A table-top robot hand needs a piece that joins its upright frame and its thumb shelf to a round metal base. Datum: the base's axis on its top face, x toward the thumb, y toward the back of the hand, z up.

- Base: M5 bolts from above at (±24, -29), M4 screws from below at (-20, -12) and (4, -12).
- Frame: a flat plate against y = 8, held by M4 screws at x = -22 and 5, z = 11.
- Shelf: a 2 mm plate lying at z = 19.5, with M3 screws at (-4, -14) and (-4, 0) and 3 mm dowels at (-16, -6) and (8, -6).
- The thumb turns about a vertical axis at (34, -9). Its flange, 11 mm in radius, must turn freely, and its servo hangs from x = 12.5 outward.
- Load: 0.5 N m of tipping, either way.
- Indoors; one a year.

Three faces have to stand square or parallel to each other and carry threads, so I mill the bracket from one block of 6061-T6, 60 × 43 × 19.5 mm.

The front 12 mm is cut down to a 3 mm foot, which gives the M5 heads room. The M4 threads are 11 mm deep from below and 10 mm deep from the back. Tipping backward about the rear edge, 0.5 N m over 20 mm puts 25 N on the two lower screws together, even without the M5 bolts.

The thumb side is cut away from x = 12 and y = -20. The nearest corner left is 11.7 mm from the thumb's axis, so the flange passes by 0.7 mm. The inner corner has a 5.5 mm radius for an ordinary end mill.

The dowel holes are 2.97 mm for a press fit and 4 mm deep, so that a 6 mm dowel stands out by the shelf's 2 mm.

CAD program (CadQuery, mm):

```python
"""Wrist bracket."""

import cadquery as cq

M3 = 3
M4 = 4
M5_CLEAR = 5.5
M3_CORE = 2.5
M4_CORE = 3.3
CORE_DEEPER = 2.5
SHEET = 2
PIN_SEAT = 2.97
PAD_T = 1
BASE_T = 18
BASE_TOP = PAD_T + BASE_T
WRIST_W, WRIST_H, FOOT_T, FOOT_Y, WRIST_Y, FOOT_R = 60, 19.5, 3, -35, -23, 2
WRIST_BOLTS = ((-24, -29), (24, -29))
UNDER_SCREWS = ((-20, -12), (4, -12))
UNDER_TAP = 11
FRAME_SCREWS, FRAME_TAP = ((-22, 30), (5, 30)), 10
SHELF_SCREWS = ((-4, -14), (-4, 0))
SHELF_TAP = 5
SHELF_DOWELS = ((-16, -6), (8, -6))
DOWEL_L = 6
DOWEL_CORE = (2.8, 5)
DOWEL_DEPTH = DOWEL_L - SHEET
THUMB_POCKET = (12, -20, 5.5)  # from this x and y on, and its corner radius
FRAME_Y = 8


def at_y(y):
    """A workplane with (x, z), facing -y."""
    return cq.Workplane("XZ", origin=(0, y, 0))


def at_z(z):
    return cq.Workplane("XY", origin=(0, 0, z))


def discs(plane, d, points):
    return plane.pushPoints(points).circle(d / 2)


half, (pocket_x, pocket_y, pocket_r) = WRIST_W / 2, THUMB_POCKET

part = (
    at_z(0)
    .polyline([(-half, FOOT_Y), (half, FOOT_Y), (half, pocket_y), (pocket_x, pocket_y), (pocket_x, FRAME_Y), (-half, FRAME_Y)])
    .close()
    .extrude(WRIST_H)
    .edges("|Z and <Y")
    .fillet(FOOT_R)
    .edges(cq.selectors.NearestToPointSelector((pocket_x, pocket_y, WRIST_H / 2)))
    .fillet(pocket_r)
)
part = part.cut(
    cq.Workplane("XY", origin=(0, FOOT_Y, FOOT_T))
    .box(2 * WRIST_W, WRIST_Y - FOOT_Y, WRIST_H, centered=(True, False, False))
)
part = part.cut(discs(at_z(0), M5_CLEAR, WRIST_BOLTS).extrude(FOOT_T))

for d, deeper in ((M4, 0), (M4_CORE, CORE_DEEPER)):
    part = part.cut(discs(at_z(0), d, UNDER_SCREWS).extrude(UNDER_TAP + deeper))
    part = part.cut(discs(at_y(FRAME_Y), d, [(x, z - BASE_TOP) for x, z in FRAME_SCREWS]).extrude(FRAME_TAP + deeper))
for d, deeper in ((M3, 0), (M3_CORE, CORE_DEEPER)):
    part = part.cut(discs(at_z(WRIST_H), d, SHELF_SCREWS).extrude(-SHELF_TAP - deeper))
for d, depth in ((PIN_SEAT, DOWEL_DEPTH), DOWEL_CORE):
    part = part.cut(discs(at_z(WRIST_H), d, SHELF_DOWELS).extrude(-depth))

result = part
```
